- This part closes the palm side of a hollow aluminium finger segment and backs its rubber grip pad.
- Datum: the knuckle axis along x; y points to the back of the finger, z to its tip.
- The segment is a channel, 10.4 mm wide inside, open at y = -7.2 mm. From z = 27 mm its edges slope back, to y = -6.5 mm at z = 31.5 mm. The next joint is at z = 41 mm, and the fingertip curls in beyond z = 33 mm.
- The pad lies on the outer face, flush with y = -7.2 mm, from z = 7.3 to 31.5 mm. A slot 2.6 mm wide runs along its middle from z = 21.8 mm to its far end.
- A steel coupling link, 2 mm wide, runs along the middle of the channel to the next joint. As the finger bends, it comes forward to y = -5.5 mm at z = 31.5 mm.
- A 3 mm steel pin crosses the channel at y = -5.7, z = 4.8 mm. A pull link 3.8 mm wide turns on its middle and should stay centred.
- At x = 2.9 mm, a 0.5 mm spring leg pushes with up to about 2 N toward the pin, and needs a round seat 2.6 mm from the pin's axis.
- Load: 59 N from a carried handle, on the pad.
- 400 a year.

The pad needs a flat floor, and the pull link needs a guide on each side. One sintered nylon piece does both without a mould.

The floor is a 1.5 mm plate, 10.1 mm wide, so 0.15 mm is left on each side for the adhesive that holds it in the channel. The handle's 59 N puts 59 N / 69 mm² = 0.9 MPa of shear on those two edges, as far as the sloping channel covers them.

Two lugs, each 1.1 mm thick, reach from the plate to the steel pin. They stand 4.2 mm apart and keep the 3.8 mm link centred with 0.2 mm of play a side. Their holes are 3.3 mm, so that the pin is placed by the metal and not by the nylon. Their ends are rounded to 2.6 mm, which gives the spring leg its seat.

A round-ended slot 2.6 mm wide opens from the plate's far end, under the pad's own slot. It leaves the coupling link 0.3 mm a side, where a closed plate would clear it by only 0.2 mm.

The model, in CadQuery:

```python
"""Long pad carrier."""

import math
import cadquery as cq

LEAD_IN = 0.3
LONG = 41
CRANK_PIN = (-5.7, 4.8)
CRANK_PIN_D = 3
BUSH_L = 2
FINGER_HALF = 7.2
CHEEK_IN = FINGER_HALF - BUSH_L
SLOT_HALF = 2.1
PLATE_T, PLATE_START, LUG_HALF, LUG_R = 1.5, 7.7, 3.2, 2.6
PAD_START = 7.3
PAD_END = 9.5
PAD_SLOT_W = 2.6
PAD_SLOT_SHARE = 0.4
SINTERED_PLAY = 0.3


def polar(r, degrees):
    return r * math.cos(math.radians(degrees)), r * math.sin(math.radians(degrees))


def touch(corner, turn):
    """Where the line from a corner (y, z) touches the round end of the lug, on the side given by turn."""
    to_corner = math.atan2(corner[1] - CRANK_PIN[1], corner[0] - CRANK_PIN[0])
    angle = to_corner + turn * math.acos(LUG_R / math.dist(CRANK_PIN, corner))
    dy, dz = polar(LUG_R, math.degrees(angle))
    return CRANK_PIN[0] + dy, CRANK_PIN[1] + dz


OPEN = 5  # how far an open pocket runs past the part

length = LONG
top = length - PAD_END

half = CHEEK_IN - SINTERED_PLAY / 2
plate = cq.Workplane("XY").box(2 * half, PLATE_T, top - PLATE_START, centered=(True, False, False)).translate((0, -FINGER_HALF, PLATE_START))

slot_start = top - PAD_SLOT_SHARE * (top - PAD_START)
pad_slot = (
    cq.Workplane("XY")
    .box(PAD_SLOT_W, PLATE_T, top + OPEN - slot_start, centered=(True, False, False))
    .edges("|Y")
    .fillet(PAD_SLOT_W / 2 - 0.1)
    .translate((0, -FINGER_HALF, slot_start))
)

inner = (PLATE_T - FINGER_HALF, PLATE_START + 4)
outer = (-FINGER_HALF, PLATE_START)
left_lug = (
    cq.Workplane("YZ", origin=(-LUG_HALF, 0, 0))
    .moveTo(*touch(outer, 1))
    .threePointArc((CRANK_PIN[0], CRANK_PIN[1] - LUG_R), touch(inner, -1))
    .lineTo(*inner)
    .lineTo(*outer)
    .close()
    .moveTo(*CRANK_PIN)
    .circle((CRANK_PIN_D + SINTERED_PLAY) / 2)
    .extrude(LUG_HALF - SLOT_HALF)
)

# the pin hole has a lead-in at its first mouth
right_lug = (
    left_lug.translate((LUG_HALF + SLOT_HALF, 0, 0))
    .faces(">X")
    .edges(cq.selectors.RadiusNthSelector(0))
    .chamfer(LEAD_IN)
)

result = plate.cut(pad_slot).union(left_lug).union(right_lug)
```
